Seven disks and six spacers, 106 g in all, must stay put on a hard drive's hub when the drive takes a shock of 70 g. This part holds them down. Datum: spindle axis, z = 0 on the hub's top face; sizes in mm.

- The stack's top is at z −0.1. The spacers beneath it run from 25 to 30 in diameter, and the force must act over them.
- The hub has six M2 threads on a 15 circle, with six 2 mm balance holes midway between them that must stay open.
- A bearing sleeve, 10.006 across, stands 0.4 above the hub and can centre the part.
- Screw heads are 0.6 high; a fixed cover lies at z 1.65.
- Friction may be taken as 0.15.
- The aluminium stack is 16.4 high on a steel hub, at 5 to 60 °C.
- It turns at 7200 rpm.
- Yearly need: 200,000.

At 70 g the pack pushes sideways with 0.106 × 687 = 73 N. With a friction of 0.15 on one face, that takes about 490 N of clamping.

I use a spring disc of stainless 301, 0.6 mm thick, pressed to form a bead and then pierced and trimmed. The bead runs at a radius of 13.75 mm, the middle of the spacers, so the disks are squeezed and not bent. When free it reaches 0.25 mm below the hub's face. The stack is only 0.1 mm below, so the screws bend the disc by 0.15 mm until it seats on the hub. I estimate 550 N, still to be tested.

Between 5 and 60 °C the stack grows about 0.012 mm more than the hub, or 8% of that stroke, so the force stays nearly even.

The 10.1 mm bore centres on the sleeve. Twelve 2.2 mm holes serve the screws and the balance plugs. With screw heads the height is 1.2 mm.

The part in FreeCAD (millimetres):

```python
"""Disk clamp. Drawn free; screwed home on the hub, its bead presses the stack with about 550 N."""

import FreeCAD as App
import Part
from FreeCAD import Vector
from math import cos, radians, sin, tan

CLEAR_D = 2.2
DISKS = 7
DISK_BORE = 25
DISK_T = 0.8
SPACER_T = 1.8
STACK_Z = 6.3
PITCH = DISK_T + SPACER_T
DISK_MID = [STACK_Z + DISK_T / 2 + i * PITCH for i in range(DISKS)]
STACK_TOP = DISK_MID[-1] + DISK_T / 2
FLANGE_D = 30
HUB_TOP = STACK_TOP + 0.1
SLEEVE_D = 10
CLAMP_T, CLAMP_BORE, CLAMP_PCD, CLAMP_SCREWS, CLAMP_PRELOAD = 0.6, SLEEVE_D + 0.1, 15, 6, 0.15
BEAD_AT, BEAD_R, BEAD_ANGLE = (DISK_BORE + FLANGE_D) / 4, 3, 14  # the clamp's bead bears over the middle of the spacers


def polar(r, angle, centre=(0, 0)):
    return centre[0] + r * cos(radians(angle)), centre[1] + r * sin(radians(angle))


def outline(corners):
    """A face from corners (x, z, radius)."""
    points = [Vector(x, 0, z) for x, z, r in corners]
    arcs, ends = [], []
    for i, (x, z, r) in enumerate(corners):
        p = points[i]
        if not r:
            arcs.append([])
            ends.append((p, p))
            continue
        back = (points[i - 1] - p).normalize()
        ahead = (points[(i + 1) % len(points)] - p).normalize()
        half = back.getAngle(ahead) / 2
        start, end = p + back * (r / tan(half)), p + ahead * (r / tan(half))
        middle = p + (back + ahead).normalize() * (r / sin(half) - r)
        arcs.append([Part.Arc(start, middle, end).toShape()])
        ends.append((start, end))
    edges = []
    for i, arc in enumerate(arcs):
        edges += [Part.LineSegment(ends[i - 1][1], ends[i][0]).toShape()] + arc
    return Part.Face(Part.Wire(edges))


CLAMP_HOLES, BALANCE_HOLES = ([polar(CLAMP_PCD / 2, 360 / CLAMP_SCREWS * (i + half)) for i in range(CLAMP_SCREWS)] for half in (0, 0.5))


def clamp_form(inner, outer):
    """The clamp's sheet between two radii; z = 0 lies on the hub."""
    slope, t = tan(radians(BEAD_ANGLE)), CLAMP_T
    depth = HUB_TOP - STACK_TOP + CLAMP_PRELOAD + BEAD_R / cos(radians(BEAD_ANGLE)) - BEAD_R
    knee, rim, rise = BEAD_AT - depth / slope, (outer - BEAD_AT) * slope - depth, t / cos(radians(BEAD_ANGLE))
    under = [(inner, 0, 0), (knee, 0, BEAD_R - t), (BEAD_AT, -depth, BEAD_R), (outer, rim, 0)]
    over = [(inner, t, 0), (knee + t * tan(radians(BEAD_ANGLE / 2)), t, BEAD_R), (BEAD_AT, rise - depth, BEAD_R - t), (outer, rim + rise, 0)]
    return outline(under + over[::-1]).revolve(Vector(0, 0, 0), Vector(0, 0, 1), 360)


holes = [Part.makeCylinder(CLEAR_D / 2, 3 * CLAMP_T, Vector(x, y, -CLAMP_T)) for x, y in CLAMP_HOLES + BALANCE_HOLES]
clamp = clamp_form(CLAMP_BORE / 2, FLANGE_D / 2).cut(holes)

result = clamp
Part.show(result)
```
